A robot's forearm is a tube of 86 mm outside and 78 mm inside, bored to 79 mm for 33 mm at its end, with four countersunk holes for M5 screws evenly round it, 16 mm from that end. This part connects it to the hub of the joint that rolls it. Measured from the hub's face, the tube begins 50 mm away. The hub has a 116 mm flange, an 88 mm spigot 6 mm long and a 4 mm pin 48 mm off centre. A split clamp, 142 mm across, reaches 14 mm past the hub's face and needs a 116 mm flange 8 mm thick with a 104 mm neck behind it. Leads run through the middle. The peak loads are 765 N m of bending and 841 N m of torque. The joint to the tube is never opened again; the one to the hub is, for service. The yearly need is 300.

Everything here is round, so the part is turned from 6061-T6 bar, 82 mm long, and a casting pattern is saved.

At the hub it has the flange and groove the clamp asks for, round an 88 mm socket. Behind the clamp a 128 mm collar flares down to the tube's 86 mm, with a 25 mm radius to ease the step.

The other end is a spigot, 78.8 mm across and 32 mm long, bonded into the tube with a 0.1 mm gap. Its area is π × 78.8 × 32 = 7,900 mm², so the peak torque shears the bond with 841,000 / (39.4 × 7,900) = 2.7 N/mm². The peak bending shears it harder, along the axis, with up to 765,000 / (π × 39.4² × 32) = 4.9 N/mm². Both at once make √(2.7² + 4.9²) = 5.6 N/mm², under a third of the 20 N/mm² or so that a toughened epoxy bears on aluminium. Four radial M5 threads hold the tube while the bond sets and back it up later.

The spigot is also the weakest section. With its 64 mm bore and the four holes taken off, 765 N m gives about 31 N/mm². The bore leaves ample room for the leads.

The part in build123d (millimetres):

```python
"""Forearm root. The hub's face lies at z = -32, and the tube lies toward -z."""

from dataclasses import dataclass
from math import cos, radians, sin, tan
from build123d import *

FOREARM = 840
ELBOW_OFFSET = 215
PITCH = {3: 0.5, 4: 0.7, 5: 0.8, 6: 1, 8: 1.25, 10: 1.5, 12: 1.75, 16: 2, 9.728: 0.907, 18: 1, 20: 1.5, 22: 1, 25: 1.5, 75: 1.5}
HEAD = {3: 5.5, 4: 7, 5: 8.5, 6: 10, 8: 13, 10: 16, 12: 18}  # ISO 4762
SUNK = 0.3  # countersunk heads lie this far under a round face
LEAD_IN = 0.5
SLIP = 0.04
BOND = 0.1
DRILL_POINT = 118


@dataclass(frozen=True)
class Bolts:
    """A ring of screws: thread, length, count and pitch circle."""

    m: int
    length: int
    count: int
    circle: float = 0


@dataclass(frozen=True)
class Bearing:
    name: str
    bore: int
    outside: int
    width: int
    grams: int


OUTPUT_PROUD = 2  # output face ahead of the reducer's flange
SEAM = 1
SEAM_PIN_H = 4
PILOT, SPLINE_PILOT, NOSE_GAP = 6, 2, 0.2  # lengths of the centring spigots on the hub's two faces and in the circular spline, and the play at that one's end
SEAL_LIP = 2
WAVE_SPRING = 1
SEAT_LIP = 3
ENCODER_ROOM = 11
BOARD_T = 1.6
BRIDGE_GAP = 5
BRIDGE_ROOM = 1.5
BRIDGE_WEB = 1.5
TUBE_PROUD = 5
MOUNT_W = 8
MOUNT_FLAT = 0.6
PAD_GAP = 2
SPIGOT = 13
SPIGOT_PLAY = 0.5
GROOVE_DEPTH = 1.3
WIRE = {10: 5.6, 6: 4.4, 4: 3.6, 1.5: 2.2, 0.5: 1.5}  # mm2: diameter, fine strands in 180 C insulation


@dataclass(frozen=True)
class Sockets:
    """Where the leads end on a drive board. The phases and 48 V have lugs on screw terminals, 48 V with another thread on each pole; the rest have keyed plugs."""

    pitch: int  # of the terminals
    motor_y: int
    inlet: tuple  # the plus pole; the minus lies toward -y
    outlet: tuple  # behind the board's fuse
    outlet_pitch: int
    tube_bus: tuple
    branch_bus: tuple
    sensor: tuple
    brake_y: int

    motor = property(lambda k: [(n * k.pitch, k.motor_y) for n in (-1, 0, 1)])
    supply = property(lambda k: [k.inlet, (k.inlet[0], k.inlet[1] - k.pitch)])
    fused = property(lambda k: [k.outlet, (k.outlet[0], k.outlet[1] - k.outlet_pitch)])


@dataclass(frozen=True)
class Size:
    """One size of joint. z runs along its axis from the housing's mouth (0) to the cap."""

    name: str
    shell: int  # housing
    wall: float
    rear_bore: int
    mouth_ring: int
    cap_h: int
    cap_wall: float
    cap_edge: int
    cap_screws: Bolts
    gear_size: int  # strain-wave reducer with cross-roller bearing
    ratio: int
    gear: int
    gear_length: int
    flange: int
    flange_t: int
    race: int
    race_w: int
    roller: int
    tilt: int  # N m that the cross-roller bearing may carry
    cup: int
    spline_w: int
    spline_pilot: int
    gear_grams: tuple  # outer ring, inner ring, circular spline, flexspline, wave generator
    mount: Bolts
    gear_bolts: Bolts
    from_behind: bool  # a large race leaves no room for them in front
    output: Bolts
    output_dowel: int
    hub: int  # flange of the output hub, and of the link that is clamped to it
    hub_t: int
    hub_web: int
    hub_recess: int
    hub_pilot: int
    hub_spigot: int
    hub_pin: int
    lip: int  # depth of the clamp's grip
    clamp_lip: int  # its thickness behind the link's flange
    collar: int  # the link behind the clamp
    clamp: int
    clamp_screws: Bolts
    bearing: Bearing  # motor shaft
    shaft_bore: int
    rotor_seat: int
    seal: int
    seal_w: int
    tube_seal: int
    tube_seal_w: int
    stator: int  # frameless motor
    winding: int
    rotor: int
    rotor_rim: int  # magnets and the iron behind them
    stack: int
    end_turn: int
    motor_nm: tuple  # rated, peak
    motor_grams: tuple
    casing: int
    casing_flange_t: int
    post: int
    seat_screw: int  # length
    brake: int
    brake_w: int
    brake_nm: float
    brake_grams: int
    brake_bolts: Bolts
    tail: Bearing  # cable tube
    tube_bore: int
    bridge_angle: int  # its arms pass between the board's terminals
    board: int
    sockets: Sockets
    phase: float  # a motor lead
    wire_r: float  # the leads pass the casing at this radius
    rated: int  # N m at the joint: the lesser of the reducer's limit for mean torque and the motor's rating at 80 % efficiency
    peak: int  # the reducer's repeated peak
    speed: int
    phase_relief: int = 0  # depth of the groove in the rear seat's face, in which thick motor leads start their bend

    radius = property(lambda s: s.shell / 2)
    shaft = property(lambda s: s.bearing.bore)
    post_circle = property(lambda s: (s.stator + s.casing) / 2)
    bridge_posts = property(lambda s: (s.bridge_angle, s.bridge_angle + 180))
    spigot = property(lambda s: s.shell - 2 * (s.cap_wall + SPIGOT_PLAY))
    groove = property(lambda s: s.spigot - 2 * GROOVE_DEPTH)
    bridge_t = property(lambda s: s.tail.width + BRIDGE_ROOM + BRIDGE_WEB)
    track = property(lambda s: s.tail.bore + 1)  # the cable tube's outside
    nose_ring = property(lambda s: s.cup + 1)  # bores of the grease chamber's O-rings
    pilot_ring = property(lambda s: s.hub_pilot - 3)
    x_mount = property(lambda s: s.casing / 2 - MOUNT_FLAT)
    z_out = property(lambda s: -s.flange_t - OUTPUT_PROUD)
    z_hub = property(lambda s: s.z_out - s.hub_t)
    neck = property(lambda s: s.hub - 2 * s.lip)
    link_flange_t = property(lambda s: s.lip + 2)
    hub_rim = property(lambda s: s.hub_t / 2 - 1)
    seam_depth = property(lambda s: s.link_flange_t + s.clamp_lip + SEAM / 2)  # from the link's face to its shoulder
    casing_flange = property(lambda s: s.gear - 1)
    rear_seat = property(lambda s: min(s.gear_bolts.circle - HEAD[s.gear_bolts.m] - 1, s.board) if s.from_behind else s.board)  # the gear's screws pass it
    z_land = property(lambda s: s.z_gear + s.casing_flange_t)
    z_rim = property(lambda s: s.z_board - PAD_GAP)
    z_phase = property(lambda s: s.z_rear - s.end_turn + s.phase / 2)
    z_gear = property(lambda s: s.z_out + s.gear_length)
    z_spline = property(lambda s: s.z_gear - s.spline_w)
    z_wave = property(lambda s: s.z_gear - SPLINE_PILOT - 1)
    z_nose = property(lambda s: s.z_gear - SPLINE_PILOT + NOSE_GAP)
    z_seal = property(lambda s: s.z_gear + SEAL_LIP)
    z_bearing = property(lambda s: s.z_seal + s.seal_w)
    z_web = property(lambda s: s.z_bearing + s.bearing.width)
    z_stack = property(lambda s: s.z_web + s.end_turn + 1)
    z_rear = property(lambda s: s.z_stack + s.stack + s.end_turn + 1)
    z_brake = property(lambda s: s.z_rear + s.bearing.width + WAVE_SPRING + SEAT_LIP)
    z_encoder = property(lambda s: s.z_brake + s.brake_w)
    z_board = property(lambda s: s.z_encoder + ENCODER_ROOM)
    z_bridge = property(lambda s: s.z_board + BOARD_T + BRIDGE_GAP)
    z_tail = property(lambda s: s.z_bridge + s.tail.width)
    z_top = property(lambda s: s.z_bridge + s.bridge_t)
    z_mouth = property(lambda s: s.z_out - s.hub_web - TUBE_PROUD)
    z_tie = property(lambda s: s.z_rear - MOUNT_W / 2)


MEDIUM = Size(
    "Medium", shell=156, wall=5, rear_bore=130, mouth_ring=18, cap_h=29, cap_wall=3, cap_edge=9, cap_screws=Bolts(3, 8, 4, 138),
    gear_size=40, ratio=160, gear=130, gear_length=60, flange=155, flange_t=18, race=120, race_w=22, roller=8, tilt=980, cup=102, spline_w=16, spline_pilot=110,
    gear_grams=(2000, 1650, 800, 230, 620), mount=Bolts(5, 25, 12, 143), gear_bolts=Bolts(5, 40, 12, 119), from_behind=True, output=Bolts(8, 20, 8, 66), output_dowel=6,
    hub=116, hub_t=12, hub_web=8, hub_recess=81, hub_pilot=36, hub_spigot=88, hub_pin=4, lip=6, clamp_lip=6, collar=134, clamp=142, clamp_screws=Bolts(5, 25, 4),
    bearing=Bearing("6805", 25, 37, 7, 22), shaft_bore=20, rotor_seat=28, seal=32, seal_w=4, tube_seal=24, tube_seal_w=3,
    stator=85, winding=79, rotor=63, rotor_rim=5, stack=38, end_turn=6, motor_nm=(3.7, 9.5), motor_grams=(770, 400), casing=101, casing_flange_t=16, post=3, seat_screw=35,
    brake=80, brake_w=18, brake_nm=4, brake_grams=520, brake_bolts=Bolts(3, 20, 3, 70),
    tail=Bearing("6803", 17, 26, 5, 8), tube_bore=13, bridge_angle=45, board=108, sockets=Sockets(11, 31, (23, -5), (42, -5), 11, (-22, 0), (21, -28), (-41, 21), -38),
    phase=WIRE[4], wire_r=60, rated=470, peak=841, speed=120)


@dataclass(frozen=True)
class Tube:
    d: int
    wall: int
    start: int  # from the link's first axis
    end: int
    screws: Bolts
    clamps: tuple  # where the hose is held

    bore = property(lambda t: t.d - 2 * t.wall)
    seat = property(lambda t: t.bore + 1)  # both ends are bored for their spigots


@dataclass(frozen=True)
class Fitting:
    """Flanged end of the upper arm."""

    flange: int
    pilot: int
    bolts: Bolts


FITTING_PILOT = 5
FITTING_WALL = 7
TUBE_LAP = 32
ELBOW_FITTING = Fitting(150, 116, Bolts(6, 16, 12, 135))
ELBOW_BRANCH = 104
WRIST_BRANCH = 58
FORE_TUBE = Tube(86, 4, 160, FOREARM - WRIST_BRANCH, Bolts(5, 10, 4), (176, 704))


@dataclass(frozen=True)
class Housing:
    """A barrel along z with a flaring branch along x. below, above: from the branch's axis to mouth and cap."""

    name: str
    size: Size
    below: int
    above: int
    root: int  # the branch's diameter at the barrel's axis
    collar: int
    length: float
    collar_w: int
    bore: int
    bore_depth: int
    ring: int  # length of the thick wall behind the branch's end
    blend: int
    takes: object  # a Size (its hub), a Fitting or a Tube

    shoulder = property(lambda h: h.below + h.above - h.size.cap_h)
    top = property(lambda h: h.shoulder + SPIGOT)
    branch = property(lambda h: Plane((0, 0, h.below), x_dir=(0, 0, 1), z_dir=(1, 0, 0)).location)


def hub_housing(name, size, below, above, root, blend, offset, other):
    """A housing whose branch is clamped to the hub of the other joint, whose own branch lies offset away."""
    s = other.size
    return Housing(name, size, below, above, root, s.collar, offset - other.below + s.z_hub, s.lip + 1, s.hub_spigot, PILOT + 1, s.seam_depth + 4, blend, s)


J3 = Housing("Elbow", MEDIUM, 84, 104, 84, ELBOW_FITTING.flange, ELBOW_BRANCH, 8, ELBOW_FITTING.pilot, FITTING_PILOT + 1, 18, 5, ELBOW_FITTING)
J4 = hub_housing("Roll", MEDIUM, 78, 118, 100, 8, ELBOW_OFFSET, J3)


class R(float):
    """Marks a corner's size as a radius; a plain number is a chamfer."""


def section(outline, plane=Plane.XZ):
    """A sketch from corners (u, v) or (u, v, chamfer or R)."""
    with BuildSketch(plane) as sketch:
        Polygon(*[corner[:2] for corner in outline], align=None)
        for u, v, *size in outline:
            if size:
                corner = sketch.vertices().sort_by_distance((u, v, 0))[0]
                (fillet if isinstance(size[0], R) else chamfer)(corner, float(size[0]))
    return sketch.sketch


def ring(inside, outside, z0, z1):
    return [(inside / 2, z0), (outside / 2, z0), (outside / 2, z1), (inside / 2, z1)]


def spin(outline, mode=Mode.ADD, at=Location()):
    """Revolves an outline (radius, z) about the z axis of at, into the part that is being built."""
    plane = Plane(at)
    revolve(section(outline, Plane(plane.origin, plane.x_dir, -plane.y_dir)), Axis(plane.origin, plane.z_dir), mode=mode)


def facing(point, normal):
    """The mouth of a hole, or a screw's seat: z points out of the material."""
    return Plane(tuple(point), z_dir=tuple(normal)).location


def circle(d, count, z, way=1, start=None):
    """Mouths on a pitch circle, on a face that looks up (1) or down (-1); the first lies half a pitch off x."""
    angles = [radians((180 / count if start is None else start) + 360 * k / count) for k in range(count)]
    return [facing((d / 2 * cos(a), d / 2 * sin(a), z), (0, 0, way)) for a in angles]


def round_about(d, count, z, start=None):
    """Mouths round a cylinder."""
    return [facing(at.position, (at.position.X, at.position.Y, 0)) for at in circle(d, count, z, 1, start)]


@dataclass
class Holes:
    """Like holes. depth: of the full diameter; thread and seat: depths of the thread and of the counterbore."""

    places: list
    d: float
    depth: float
    m: float = 0
    thread: float = 0
    seat_d: float = 0
    seat: float = 0
    cone: float = 0  # 90 degree countersink, across
    reamed: bool = False

    point = property(lambda h: h.d / 2 / tan(radians(DRILL_POINT / 2)))
    seats = property(lambda h: [at * Pos(0, 0, -(SUNK if h.cone else h.seat)) for at in h.places])


def tapped(places, m, thread):
    return Holes(places, round(20 * (m - PITCH[m])) / 20, thread + 2.5 * PITCH[m], m, thread)


def reamed(places, d, depth):
    return Holes(places, d, depth, reamed=True)


def drill(*patterns):
    """Cuts holes into the part that is being built."""
    for h in patterns:
        r = h.d / 2
        if h.thread:
            mouth = [(h.m / 2, 0), (h.m / 2, -h.thread), (r, -h.thread)]
        elif h.seat:
            mouth = [(h.seat_d / 2, 0), (h.seat_d / 2, -h.seat), (r, -h.seat)]
        else:
            mouth = [(h.cone / 2, 0), (r, r - h.cone / 2)] if h.cone else [(r, 0)]
        tool = Solid.revolve(section([(0, 0), *mouth, (r, -h.depth), (0, -h.depth - h.point)]).face(), 360, Axis.Z)
        with Locations(*h.places):
            add(tool, mode=Mode.SUBTRACT)


def pin_socket(s, at):
    """The hole for the head of the hub's pin."""
    return reamed([at], s.hub_pin + SLIP, SEAM_PIN_H + 1)


def seam_pin(s):
    """The spigot centres a link; this one pin only sets its angle."""
    return Pos(-(s.hub_spigot + s.neck) / 4, 0, s.z_hub)


def link_pin_hole(s):
    """In whatever is clamped to this joint's hub."""
    return pin_socket(s, seam_pin(s))


def seam_groove(s):
    """What is cut away behind a link's flange for the clamp's lip."""
    return ring(s.neck, s.hub + 2, s.z_hub - s.seam_depth, s.z_hub - s.link_flange_t)


def tube_threads(t, z):
    return tapped(round_about(t.seat, t.screws.count, z), t.screws.m, FITTING_WALL + 1.5)


def link_end(s):
    """Socket and flange of a turned link, before its groove is cut."""
    return [(s.hub_spigot / 2, s.z_hub, LEAD_IN), (s.hub / 2, s.z_hub, LEAD_IN), (s.hub / 2, s.z_hub - s.seam_depth)]


def root_outline():
    """The forearm's flared root, in the roll joint's coordinates."""
    s, t, c = MEDIUM, FORE_TUBE, LEAD_IN
    z, bore, back = J4.below - t.start, t.bore / 2 - FITTING_WALL, s.z_hub - s.seam_depth
    return [*link_end(s), (s.collar / 2 - 3, back, c), (s.collar / 2 - 3, back - 2), (t.d / 2 + 6, back - 11, R(25)), (t.d / 2, z),
            (t.seat / 2 - BOND, z), (t.seat / 2 - BOND, z - TUBE_LAP, 1), (bore, z - TUBE_LAP, c), (bore, z + 2), (t.d / 2 - 3.5, back - 10), (s.hub_spigot / 2, back)]


def root_holes():
    return [link_pin_hole(MEDIUM), tube_threads(FORE_TUBE, J4.below - FORE_TUBE.start - TUBE_LAP / 2)]


s = MEDIUM
outline = root_outline()
holes = root_holes()

with BuildPart() as piece:
    spin(outline)
    spin(seam_groove(s), Mode.SUBTRACT)
    drill(*holes)

result = piece.part
```
